The frame of a stretcher trailer folds in the middle. On each side two 3.04 mm steel leaves are welded to the rear rail, one on each face, and swing past the front rail. Both rails are 30 mm wide and flush, so something must hold the leaves off by a little. The hinge pin is a shoulder screw with 40 mm between its head and its nut. That length takes a 2.5 mm washer, both leaves, a 30 mm knuckle and the gaps, and the hinge must still turn freely.

From the pin's axis: the rear rail starts 20 mm back and its side is flat from 14 to 36 mm up, with rounded edges beyond. The inner leaf covers the full height of that flat from 53 to 105 mm back, and the outer one from the rail's front end to 105 mm. Toward the pin both reach down past the flat. In jolts each leaf pulls along the rail with an estimated 5 kN. Paint adds about 0.1 mm a face. Four a trailer, 480 a year, used outdoors.

The shoulder screw decides the thickness. Of its 40 mm, washer, leaves and knuckle take 38.58, which leaves 1.42 mm for two gaps and some play. Two shims of 0.61 mm use 1.22 and leave 0.2 mm for the hinge to turn, as long as the leaves are kept free of paint under washer and nut. At the front rail the 0.61 mm gap still leaves about 0.4 mm after both faces are painted.

The shim only sets the gap; the weld has to carry the pull. It must therefore be thin enough for the leaf's fillet weld to run over its edge into the rail, and of steel that melts in with it: S235.

I laser-cut it 52 × 22 mm. That is the flat of the rail that both leaves cover, so it doesn't rock on the rounded edges. The leaves hide its lower edge, and the outer one its front edge too; the weld runs over the others. The corners have a 4 mm radius.

CAD program (CadQuery, mm):

```python
"""Leaf shim. The leaf's fillet weld runs over its open edges into the rail."""

import cadquery as cq

SHIM = 0.61
FRAME = (30, 30, 1.5)
FOLD_X = -1520
BED_Z = -185
FRAME_Z = BED_Z - FRAME[1] / 2
KNUCKLE = (30, 20, 1)
LEAF = (-105, 22, 15)
PIVOT = (FOLD_X + 20, FRAME_Z - (FRAME[1] + KNUCKLE[1]) / 2)
LOCK_R = 28
LEAF_LOW = FRAME_Z - PIVOT[1] - LEAF[1] / 2
LEAF_NECK = -LOCK_R - 25

result = (
    cq.Workplane("XY", origin=(LEAF[0], LEAF_LOW, 0))
    .box(LEAF_NECK - LEAF[0], LEAF[1], SHIM, centered=False)
    .edges("|Z")
    .fillet(4)
)
```
